Four number wheels of a pipette's counter need a carrier, so that they can be built and run before they go into the handle from the front. In mm from the bay's floor and the pipette's axis, the bay is 25.4 high between side walls 13 apart that run from 2.5 forward to 5 behind; an 8.5 nut stands 1.4 above its floor, and a coupling with a groove 9.4 across and 1.5 wide, from 23.8 up, must be held in height. The wheels, 8.7 across and 5.25 high each, turn on a shaft 8.4 forward, 1.3 thick at its foot and 1.9 above; their 4.1 wide pinions share a 1 mm axle 4.53 sideways and 5.11 forward; and the window, whose back is at 11.6 forward, needs support. Loads are light, steam reaches 121 °C, and 40,000 are made a year.

The wheels must turn freely and the carrier must snap into the bay, so I need a tough plastic that holds its size in steam: PPSU, injection moulded.

Two plates, 1.4 mm thick, carry both ends of the shaft and axle, and two posts at the sides join them. Overall they are 25.3 mm high, 0.1 mm under the bay. A boss below the upper plate leaves 21.3 mm for 21.0 mm of wheels, so they have 0.3 mm of end play and stay in line with their pinions.

Each plate is a fork, open to the back. The lower one clears the nut, and the upper one slides into the coupling's groove and holds it in height.

The forks' prongs hook behind the side walls while shoulders stop in front of them. Each prong springs in by 0.45 mm: 1.5 × 1.1 × 0.45 / 4.65² = 3.4% strain, which a glass-filled plastic would not bear. The plates' noses end 0.1 mm behind the window.

The part in CadQuery (millimetres):

```python
"""Counter frame."""

import math
import cadquery as cq

CLOSE = 0.1
WINDOW_Y = -12.6
BAY_Z = 52.6
BAY_TOP = 78
WALL_X, WALL_FRONT, WALL_BACK = 6.5, -2.5, 5
MODULE = 0.4
DRIVE_GEAR, SHAFT_GEAR, WHEEL_GEAR, PINION_GEAR = (35, -0.5, 7.3, 6.3), (7, 0.5, 1.88, 0.98), (20, -0.3, 4.3, 3.35), (8, 0.3, 2.05, 1.17)
COUNTER_Y, PINION_CENTRES, PINION_ANGLE = -MODULE * (DRIVE_GEAR[0] + SHAFT_GEAR[0]) / 2, MODULE * (WHEEL_GEAR[0] + PINION_GEAR[0]) / 2, 36
AXLE_D, AXLE_X, AXLE_Y = 1, PINION_CENTRES * math.cos(math.radians(PINION_ANGLE)), COUNTER_Y + PINION_CENTRES * math.sin(math.radians(PINION_ANGLE))
ARBOR_D = 1.9
PIVOT_D = 1.3
PLATE_T, COUNTER_H = 1.4, BAY_TOP - 0.1 - BAY_Z
HUB_R = 1.8
DIGIT_PITCH = 5.3
COUNTER_Z = BAY_Z + PLATE_T + 0.05
STACK_TOP = COUNTER_Z + 4 * DIGIT_PITCH + 0.05
GROOVE_R = 4.7

fork, prong, nose = GROOVE_R + CLOSE / 2, WALL_X - 0.05, WINDOW_Y + 1.1
side = [(4.4, nose), (4.4, -8), (8.2, -5.6), (8.2, WALL_FRONT), (prong, WALL_FRONT), (prong, WALL_BACK - 0.05), (prong + 0.5, WALL_BACK + 0.15),
        (prong - 0.05, WALL_BACK + 1.6), (prong - 1.05, WALL_BACK + 1.6), (prong - 1.1, 0.5), (fork, 0)]
other_side = [(-x, y) for x, y in reversed(side)]
plate = (
    cq.Workplane("XY")
    .polyline(side)
    .threePointArc((0, -fork), (-fork, 0))
    .polyline(other_side[1:], includeCurrent=True)
    .close()
    .extrude(PLATE_T)
)

posts = (
    cq.Workplane("XY")
    .polyline([(7, WALL_FRONT), (7.1, -5.6), (8.2, -5.6), (8.2, WALL_FRONT)])
    .close()
    .extrude(COUNTER_H)
    .mirror("YZ", union=True)
)

# sets the wheels' end play
boss = (
    cq.Workplane("XY", origin=(0, COUNTER_Y, STACK_TOP - BAY_Z))
    .rect(2 * HUB_R, 2 * HUB_R)
    .extrude(1.5)
    .edges("|Z")
    .fillet(1)
)

frame = plate.union(posts).union(plate.translate((0, 0, COUNTER_H - PLATE_T))).union(boss)
for x, y, z, d in ((0, COUNTER_Y, 0, PIVOT_D + CLOSE), (0, COUNTER_Y, PLATE_T, ARBOR_D + CLOSE), (AXLE_X, AXLE_Y, 0, AXLE_D + 0.03)):
    frame = frame.cut(cq.Workplane("XY", origin=(x, y, z)).circle(d / 2).extrude(COUNTER_H))

result = frame
```
